This bolt fastens a brake hose to a caliper and lets the fluid through. Lengths are from the face under its head.
- Stack: copper ring 1 mm, hose block 9 mm, copper ring 1 mm. The rings are 10 x 14 mm; the block's bore is 10.2 mm, with a fluid groove halfway up.
- Port in the caliper: M10 x 1, threaded 12 mm deep, drilled 13.6 mm deep.
- Fluid: DOT 4 at up to 16 MPa. The passage must be at least 2.5 mm wide throughout.
- Tightening torque: 30 N m.
- The wheel rim leaves 30 mm above the stack.
- It stands in salt spray, and 200,000 are needed each year.

Fluid has to turn a corner inside the bolt. A 4 mm bore rises from the tip to 4 mm below the head, where a 3 mm cross hole, 5.5 mm down, meets the groove in the hose block.

That cross hole is the weak place. The 9.36 mm neck, less bore and hole, keeps about 40 mm². Tightening with 30 N m gives roughly 30 / (0.2 x 0.010) = 15 kN, or 370 MPa, so the bolt is tempered 23MnB4. Pressure over the 14 mm rings lifts with only 2.5 kN, and the copper stays clamped.

The bolt is 21.5 mm long: 10.5 mm enters the port, which leaves room below the tip. A 17.5 mm flange covers the copper ring fully, under a hexagon 11 mm across flats. The blank is cold headed and its thread rolled, then it is drilled and zinc plated.

The part in FreeCAD (millimetres):

```python
"""Banjo bolt."""

import math
import FreeCAD as App
import Part
from FreeCAD import Vector

PASSAGE_D = 3
BLOCK_T = 9


def turned(profile):
    """A body of revolution about z from (radius, height) corners."""
    points = [Vector(r, 0, z) for r, z in profile]
    face = Part.Face(Part.makePolygon(points + points[:1]))
    return face.revolve(Vector(0, 0, 0), Vector(0, 0, 1), 360)


BANJO_L, BANJO_NECK, BANJO_FLANGE, BANJO_AF, BANJO_HEAD = 21.5, 9, 17.5, 11, 7.5
BANJO_BORE, BANJO_DEPTH, BANJO_CROSS = 4, 17.5, -1 - BLOCK_T / 2
BANJO = [(0, -BANJO_L), (4.4, -BANJO_L), (5, 0.6 - BANJO_L), (5, -BANJO_NECK), (4.68, -BANJO_NECK), (4.68, 0), (BANJO_FLANGE / 2, 0), (BANJO_FLANGE / 2, 1.4), (6.4, 2.4), (0, 2.4)]
BANJO_DISH = [(0, BANJO_HEAD - 1), (3.7, BANJO_HEAD - 1), (4.5, BANJO_HEAD)]

corner_r = BANJO_AF / 2 / math.cos(math.radians(30))
corners = [
    Vector(corner_r * math.cos(math.radians(60 * i)), corner_r * math.sin(math.radians(60 * i)), 2.4)
    for i in range(6)
]
head = Part.Face(Part.makePolygon(corners + corners[:1])).extrude(Vector(0, 0, BANJO_HEAD - 2.4))

# The bore ends in the drill's 118 degree point
bore_end = BANJO_DEPTH - BANJO_L
bore = turned([
    (0, -BANJO_L - 3),
    (BANJO_BORE / 2, -BANJO_L - 3),
    (BANJO_BORE / 2, bore_end),
    (0, bore_end + BANJO_BORE / 2 / math.tan(math.radians(118 / 2))),
])

passage = Part.makeCylinder(PASSAGE_D / 2, 12)
passage.Placement = App.Placement(Vector(-6, 0, BANJO_CROSS), App.Rotation(Vector(1, 1, 1), 120))

result = (
    turned(BANJO)
    .fuse(head)
    .removeSplitter()
    .cut(turned(BANJO_DISH + [(0, BANJO_HEAD)]))
    .cut(bore)
    .cut(passage)
)
Part.show(result)
```
